Chassis and cooler of a slim servo drive on a cabinet's metal wall. Millimetres: x from the left side, y from the front, z up.

- Wall at y 151; M4 screws at x 42, z 2 and 162. The lower one is started first.
- Power board's face at x 15; M3 screws at (y, z) 102, 10; 140, 10; 102, 157; 140, 157; 140, 84.
- Power module, 44.4 x 22, face x 23.5, centre 120, 48.8, screws ±19.65 in y.
- Faces at x 29: thermistor 116, 72; bridge 117, 93; resistor 121, 130, screws ±19.5 in y. All M3.
- Two M4 earth screws from below: x 37.3 and 45.6, y 92.7, z 4.9.
- Shell, 50 wide and 167 high, covers the right side to y 87.5–95, top and bottom left of x 31.7 to y 147.1, and the left side to y 151. Its walls, 1.6 thick at y 151, thicken forward by 0.55° of draft. Its latch eyes, 8 wide: right, y 88.3–90.8, z 84.5; left, y 146.8–149.2, z 35 and 132.
- Over 20 W, 60 in braking, air 40 °C, trip at 95 °C, no fan.
- Room: x to 55.
- 20,000 yearly.

Base and rear plate run along z and could be extruded, as could straight fins. But these fins bend by up to 4.5 mm in y, the front wall follows the shell's stepped edge, and the pads, the 17 mm bosses, the earth lug and the latch post stand at single heights. All that would have to be milled from the solid or added. Die-cast A380 gives all of it in one piece; pads, boss ends and wall face are then milled and tapped.

Six fins, 14.5 mm deep, taper from 2.2 to 1.4 mm along the die's pull, with round bosses for the ejector pins. They offer 0.023 m², good for about 5 W at 55 K, as gaps of 5.5 mm slow the air. The rest flows through the 3 mm base into the rear plate, 3.6 mm thick, and on into the cabinet.

The 27 mm of base on that way take about 0.57 K/W, and a 2 mm steel wall about 1 K/W. At 20 W that is 31 K even without the fins, which holds. In steady braking 55 W would need 86 K, 31 K more than there are: the sink bears 60 W for a few minutes and then trips. No shape within the room cures that: with a base twice as thick, and fins out to x 55 that shed 7 W at best, the other 53 W would still need 68 K, 53 of them in the steel alone.

For machines that brake for longer, the lead engineer has to choose. Either the 40 W braking resistor goes outside the drive, which leaves the sink its 20 W and keeps the full braking power, or the resistor stays on the sink and is held below a mean of 20 W, since at 55 K the sink sheds 40 W in all: 5 by the fins and 35 through the wall.

The module's pedestal stands 8.5 mm off the base. Cores from the fin side hollow it to 6 mm, as thick as the other pads. Small bosses behind the low pads give their M3 holes depth.

Below, the mounting hole is a slot open at the edge, so the drive drops on to the started screw. Barbs catch the shell's eyes.

CAD program (FreeCAD, mm):

```python
"""Heat sink."""

import FreeCAD as App
import Part
from FreeCAD import Vector
from math import radians, tan

CAST_DRAFT, CORE_DRAFT, STOCK = 1.5, 3, 0.5
TAP_DRILL = {2: 1.6, 2.5: 2.05, 3: 2.5, 4: 3.3}
DRIVE_W = 50
DRIVE_H = 167
DRIVE_D = 151
REAR_WALL = 1.6
SHELL_DRAFT = 0.55
EDGE = [(87.5, 0), (87.5, 13), (95, 20), (95, 61), (92.5, 69), (92.5, 151), (87.5, 156), (87.5, DRIVE_H)]  # rear edge of the shell's right side (y, z)
LATCH_Z = 84.5
LATCH_EYE = (88.3, 90.8, 8)
REAR_LATCH_Z, REAR_LATCH_EYE, BARB_W, BARB = (35, 132), (146.8, 149.2, 8), 5.6, 0.8
SINK_X, SINK_T, SINK_H, FIN_X, PLATE_Y, PLATE_X = 32, 3, 166, 49.5, 147.4, 1.9
FINS, FIN_Y, FIN_PITCH, FIN_T, FIN_Z, FIN_HEEL = 6, 101, 7.3, 1.4, (18, 152), 4
FIN_KINK = [(14, 4.5), (40, 1.5), (70, 4.5), (108, 4.5), (147, 0), (156, 0)]  # (z, set-back)
EJECTOR_D = 4.4
EJECTORS = [(144.5, 109, 68.5, 27), (134.5, 96, 45), (144.5, 109, 60, 27), (134.5, 45), (144.5, 109, 60, 27), (134.5, 97, 45)]  # z on each fin
PLATE_STOCK = 0.8  # the rear face is milled flat, to lie on the cabinet's wall
FRONT_WALL_T, MOUNT_D, MOUNT_X, MOUNT_Z = 1.8, 4.5, 42, (2, 162)
EARTH_LUG, EARTH_SEAT, EARTH_X, EARTH_Y = (88, 97.5, 4.4, 11), 4.9, (37.3, 45.6), 92.7
POWER_X = 15
BOARD_SCREWS = [(102, 10), (140, 10), (102, 157), (140, 157), (140, 84)]
SINK_BOSS_D = 6
PAD_H = 3
SINK_TAP, SINK_DRILL, BACK_BOSS_H = 7.5, 8.5, 4.5
MODULE_AT = (120, 48.8)
MODULE_SCREWS = 39.3
MODULE_GAP, PEDESTAL_CORES = 8.5, (5, 4, 7.5, 5.5)  # hot face over the board, for legs of 11.7; count, width, half length and depth
SENSOR_AT = (116, 72)
BRIDGE_AT = (117, 93)
RESISTOR_AT = (121, 130)
RESISTOR_SCREWS = 39
LEFT, RIGHT = Vector(-1, 0, 0), Vector(1, 0, 0)


def along(table, at):
    """The value of a table of (place, value) pairs at a place."""
    for (a, u), (b, v) in zip(table, table[1:]):
        if at <= b:
            return u + (v - u) * (at - a) / (b - a)
    return table[-1][1]


def outline(points):
    return Part.makePolygon([*points, points[0]])


def prism(points, way):
    return Part.Face(outline(points)).extrude(way)


def panel(u0, u1, v0, v1):
    return [(u0, v0), (u1, v0), (u1, v1), (u0, v1)]


def side(x, points):
    """The (y, z) points of the drive at x."""
    return [Vector(x, y, z) for y, z in points]


def inset_outline(points, inset, radius):
    """A counterclockwise outline seen from the right, with its corners rounded and then moved inward."""
    corners = []
    for a, b, c in zip([points[-1], *points[:-1]], points, [*points[1:], points[0]]):
        n1 = RIGHT.cross((b - a).normalize())
        n2 = RIGHT.cross((c - b).normalize())
        inward = (n1 + n2) * (1 / (1 + n1.dot(n2)))
        if radius:
            r, centre = radius - inset, b + inward * radius
            middle = centre - inward * (r / inward.Length)
            corners.append((centre - n1 * r, middle, centre - n2 * r))
        else:
            corners.append(b + inward * inset)
    if not radius:
        return outline(corners)
    edges = []
    for corner, following in zip(corners, [*corners[1:], corners[0]]):
        edges.append(Part.Arc(*corner).toShape())
        edges.append(Part.LineSegment(corner[2], following[0]).toShape())
    return Part.Wire(edges)


def drafted(points, x0, x1, taper, radius=0):
    """A block on (y, z) points that narrows from x0 to x1."""
    inset = abs(x1 - x0) * tan(radians(taper))
    return Part.makeLoft([inset_outline(side(x0, points), 0, radius), inset_outline(side(x1, points), inset, radius)], True, True)


def brick(x0, x1, y0, y1, z0, z1):
    return Part.makeBox(x1 - x0, y1 - y0, z1 - z0, Vector(x0, y0, z0))


def tapped(at, up, d, depth, drilled=0):
    """A tapped hole down from a place; a blind one goes on at the tap drill's size, to a point."""
    r = TAP_DRILL[d] / 2
    tip = [(r, -depth), (r, -drilled), (0, -drilled - 0.6 * r)] if drilled else [(0, -depth)]
    section = [Vector(x, 0, z) for x, z in [(0, 0), (d / 2, 0), (d / 2, -depth), *tip]]
    hole = Part.Face(outline(section)).revolve(Vector(0, 0, 0), Vector(0, 0, 1), 360)
    hole.Placement = App.Placement(at, App.Rotation(Vector(0, 0, 1), up))
    return hole


def inner_x(y):
    """The inside of the shell's left wall, which thickens toward the front by its draft."""
    return REAR_WALL + (DRIVE_D - y) * tan(radians(SHELL_DRAFT))


MODULE_HOLES = [(MODULE_AT[0] + way * MODULE_SCREWS / 2, MODULE_AT[1]) for way in (-1, 1)]
RESISTOR_HOLES = [(RESISTOR_AT[0] + way * RESISTOR_SCREWS / 2, RESISTOR_AT[1]) for way in (-1, 1)]
PAD_X, MODULE_X = SINK_X - PAD_H, POWER_X + MODULE_GAP
PADS = [(MODULE_X, MODULE_AT, (46, 21)), (PAD_X, SENSOR_AT, (9, 9)), (PAD_X, BRIDGE_AT, (19, 22)), (PAD_X, RESISTOR_AT, (47, 26))]  # face, centre and size
LOW_PAD_HOLES = [SENSOR_AT, BRIDGE_AT, *RESISTOR_HOLES]
PAD_HOLES = [(MODULE_X, *p) for p in MODULE_HOLES] + [(PAD_X, *p) for p in LOW_PAD_HOLES]
WALL_LINE = [(y + 0.8, z) for y, z in EDGE[1:-1]] + [(EDGE[-1][0] + 0.8, SINK_H)]


def fin_y(k, z):
    return FIN_Y + k * FIN_PITCH + along(FIN_KINK, z)


def pedestal_cores():
    """Between the fins the die reaches on into the module's pedestal, so that it is no thicker than the other pads."""
    count, wide, half, deep = PEDESTAL_CORES
    root = SINK_X + SINK_T
    cores = []
    for k in range(count):
        (ya, za), (yb, zb) = [(fin_y(k + 0.5, z), z) for z in (MODULE_AT[1] - half, MODULE_AT[1] + half)]
        points = [(ya - wide / 2, za), (ya + wide / 2, za), (yb + wide / 2, zb), (yb - wide / 2, zb)]
        cores.append(drafted(points, root, root - deep, CORE_DRAFT, 1))
    bosses = [*MODULE_HOLES, *[(fin_y(k, z), z) for k in range(FINS) for z in EJECTORS[k]]]
    cones = [Part.makeCone(SINK_BOSS_D / 2, SINK_BOSS_D / 2 + 0.2, deep, Vector(root, y, z), LEFT) for y, z in bosses]
    return [solid for core in cores for solid in core.cut(cones).Solids]


def sink_casting():
    root, lean = SINK_X + SINK_T, tan(radians(CAST_DRAFT))
    grow = (FIN_X - root) * lean
    y0, y1, z0, z1 = EARTH_LUG
    # base wall and rear plate
    wall = [(y1, 0.4), (y1, z1), (y0, z1), *[(y - grow, z) for y, z in WALL_LINE[:-1]], (WALL_LINE[-1][0] - grow, SINK_H - 0.4), (PLATE_Y + 1, SINK_H - 0.4), (PLATE_Y + 1, 0.4)]
    body = prism(side(SINK_X, wall), Vector(SINK_T, 0, 0))
    for x in (DRIVE_W, PLATE_X):
        body = body.fuse(drafted(panel(PLATE_Y, DRIVE_D + PLATE_STOCK, 0, SINK_H), SINK_X, x, 1.1))
    # front wall, behind the shell's edge
    line = [(y0 + 0.4, z1 - 1), *WALL_LINE[:-1], (WALL_LINE[-1][0], SINK_H - 1)]
    sections = []
    for x, g in ((root, grow), (FIN_X, 0)):
        points = [(y - g, z) for y, z in line[:-1]]
        points += [(line[-1][0] - g, line[-1][1] + g), (line[-1][0] + FRONT_WALL_T + g, line[-1][1] + g)]
        points += [(y + FRONT_WALL_T + g, z) for y, z in line[-2::-1]]
        sections.append(outline(side(x, points)))
    body = body.fuse(Part.makeLoft(sections, True, True)).removeSplitter()
    # fins, with the bosses on which the ejector pins push
    for k in range(FINS):
        tips = [(fin_y(k, z), z) for z, _ in FIN_KINK]
        sections = [outline(side(x, [(y - t, z) for y, z in tips] + [(y + t, z) for y, z in tips[::-1]]))
                    for x, t in ((root, FIN_T / 2 + grow), (FIN_X, FIN_T / 2))]
        pins = [Part.makeCone(EJECTOR_D / 2 + grow, EJECTOR_D / 2, FIN_X - root, Vector(root, fin_y(k, z), z), RIGHT) for z in EJECTORS[k]]
        body = body.fuse([Part.makeLoft(sections, True, True), *pins])
    body = body.removeSplitter()
    for z, way in zip(FIN_Z, (-1, 1)):
        heel = [(root, z + way * FIN_HEEL), (root + 3, z + way * (FIN_HEEL - 0.3)), (root + 4.5, z + way * 0.5), (FIN_X, z), (DRIVE_W, z), (DRIVE_W, z + way * 5), (root, z + way * 5)]
        body = body.cut(prism([Vector(x, FIN_Y - 1.5, v) for x, v in heel], Vector(0, PLATE_Y - 1 - FIN_Y + 1.5, 0)))
    # earth lug, latch post and barbs
    body = body.fuse(drafted(panel(y0, y1, z0, z1), SINK_X, FIN_X, 1))
    inside = DRIVE_W - inner_x(LATCH_EYE[1])
    post = panel(LATCH_EYE[0] - 0.3, EDGE[4][0] + 1.5, LATCH_Z - BARB_W / 2 - 0.4, LATCH_Z + BARB_W / 2 + 0.4)
    body = body.fuse(drafted(post, SINK_X, inside - 0.2, CAST_DRAFT))
    barb = [(inside - 0.2, LATCH_EYE[0] + 0.1), (inside + BARB, LATCH_EYE[1] - 0.6), (inside + BARB, LATCH_EYE[1] - 0.1), (inside - 0.2, LATCH_EYE[1] - 0.1)]
    half = BARB_W / 2 - 0.1
    body = body.fuse(prism([Vector(x, y, LATCH_Z - half) for x, y in barb], Vector(0, 0, 2 * half)))
    barb = [(PLATE_X, PLATE_Y + 0.6), (REAR_WALL - BARB, REAR_LATCH_EYE[1] - 0.4), (REAR_WALL - BARB, REAR_LATCH_EYE[1] - 0.1), (PLATE_X, REAR_LATCH_EYE[1] - 0.1)]
    for z in REAR_LATCH_Z:
        body = body.fuse(prism([Vector(x, y, z - BARB_W / 2) for x, y in barb], Vector(0, 0, BARB_W)))
    # pads for the hot parts and bosses for the power board
    for x, (y, z), (length, width) in PADS:
        body = body.fuse(drafted(panel(y - length / 2, y + length / 2, z - width / 2, z + width / 2), SINK_X, x + STOCK - 2 * STOCK, CORE_DRAFT, 2))
    body = body.removeSplitter().cut(pedestal_cores())
    bosses = [Part.makeCone(SINK_BOSS_D / 2 + 0.45, SINK_BOSS_D / 2, SINK_X - POWER_X + STOCK, Vector(SINK_X, y, z), LEFT) for y, z in BOARD_SCREWS]
    bosses += [Part.makeCone(SINK_BOSS_D / 2 + 0.2, SINK_BOSS_D / 2, BACK_BOSS_H, Vector(root, y, z), RIGHT) for y, z in LOW_PAD_HOLES]
    return body.fuse(bosses).removeSplitter()


part = sink_casting()
# milled pads and boss ends, with their threads
for x, (y, z), (length, width) in PADS:
    part = part.cut(brick(x - 1, x, y - length / 2, y + length / 2, z - width / 2, z + width / 2))
part = part.cut([Part.makeCylinder(SINK_BOSS_D / 2 + 1, 1, Vector(POWER_X, y, z), LEFT) for y, z in BOARD_SCREWS])
part = part.cut([tapped(Vector(*p), LEFT, 3, SINK_TAP, SINK_DRILL) for p in [(POWER_X, y, z) for y, z in BOARD_SCREWS] + PAD_HOLES])
part = part.cut(brick(SINK_X, DRIVE_W, EARTH_LUG[0] - 1, EARTH_LUG[1] - 0.3, 0, EARTH_SEAT))
part = part.cut([tapped(Vector(x, EARTH_Y, EARTH_SEAT), Vector(0, 0, -1), 4, EARTH_LUG[3] - EARTH_SEAT) for x in EARTH_X])
# mounting face, for M4: a hole above, and below a slot that is set down on a started screw
part = part.cut(brick(0, DRIVE_W, DRIVE_D, DRIVE_D + PLATE_STOCK, 0, SINK_H))
r, (low, high) = MOUNT_D / 2, MOUNT_Z
hole = Part.makeCylinder(r, DRIVE_D - PLATE_Y, Vector(MOUNT_X, PLATE_Y, high), Vector(0, 1, 0))
top = Part.Arc(Vector(MOUNT_X + r, PLATE_Y, low), Vector(MOUNT_X, PLATE_Y, low + r), Vector(MOUNT_X - r, PLATE_Y, low)).toShape()
legs = Part.makePolygon([Vector(MOUNT_X + u, PLATE_Y, v) for u, v in [(-r, low), (-r, -low), (r, -low), (r, low)]])
slot = Part.Face(Part.Wire([top, *legs.Edges])).extrude(Vector(0, DRIVE_D - PLATE_Y, 0))
part = part.cut([hole, slot])

result = part.removeSplitter()
Part.show(result)
```
